We need the frame that a cabinet door seals and latches on: two on each robot, 20 a year.

Measure x from the cabinet's middle and heights from its mid-height.
- The frame is welded into a sheet shell. Inside, the shell is 296 high and ends at x = ±377.
- The equipment goes in through the frame on a plate that spans x = -305 to 340 and is 230 high.
- The door carries a foam gasket 12 mm wide, which needs a flat land all round the opening.
- Two latches turn about x = 322 at heights ±80. Their cams reach 29 mm and must catch behind the frame's front edge.
- Two hinges sit at x = -350. Each takes two M4 screws, at heights ±77 and ±101. Their nuts are pressed in from behind and need 5.4 mm holes.

Someone may lean on the open door's free edge with 100 N, 738 mm from the hinge pins. IP54 when shut.

The latches and the equipment plate settle the opening's front edge. The plate ends at x = 340 and the cams reach 351. An edge at 346 lets the plate pass with 6 mm to spare and gives the cams 5 mm to catch.

At the rear the opening ends at -320, which leaves room for the gasket and, behind it, the hinges. It is 244 high, 7 mm more than the plate above and below. The land is 26 mm wide at top and bottom, more than twice the gasket's width.

The frame is a flat 5052 plate, laser cut in one piece, so the sealing face has no joint. It is 3 mm thick, which makes the narrow strips 3.4 times as stiff as 2 mm would.

Leaning on the door pulls the upper hinge outward with 100 × 738 / 178 = 415 N. The nuts sit behind the plate, so this pull seats them. Their four holes are reamed in a jig.

The model, in CadQuery:

```python
"""Door frame."""

import cadquery as cq

ENDS = (1, -1)
SHEET = 2
THICK_SHEET = 3
EDGE_BREAK = 0.3
CABINET_X = 379
CABINET_H = 300
OPENING_X, OPENING_H = (-320, 346), 244
CLINCH_D = 5.4
HINGE_H = 89
HINGE_SCREW_X = -350
HINGE_FRAME_SCREW = 12
UP_FROM = (True, True, False)

opening = (
    cq.Workplane("XY")
    .center(sum(OPENING_X) / 2, 0)
    .rect(OPENING_X[1] - OPENING_X[0], OPENING_H)
    .extrude(THICK_SHEET)
    .edges("|Z")
    .fillet(6)
)

FRAME_HINGE_SCREWS = [(HINGE_SCREW_X, e * HINGE_H + k * HINGE_FRAME_SCREW) for e in ENDS for k in ENDS]

frame = (
    cq.Workplane("XY")
    .box(2 * (CABINET_X - SHEET), CABINET_H - 2 * SHEET, THICK_SHEET, centered=UP_FROM)
    .cut(opening)
    .faces("|Z")
    .edges()
    .chamfer(EDGE_BREAK)
    .faces(">Z")
    .workplane(origin=(0, 0, THICK_SHEET))
    .pushPoints(FRAME_HINGE_SCREWS)
    .hole(CLINCH_D)
)

result = frame
```
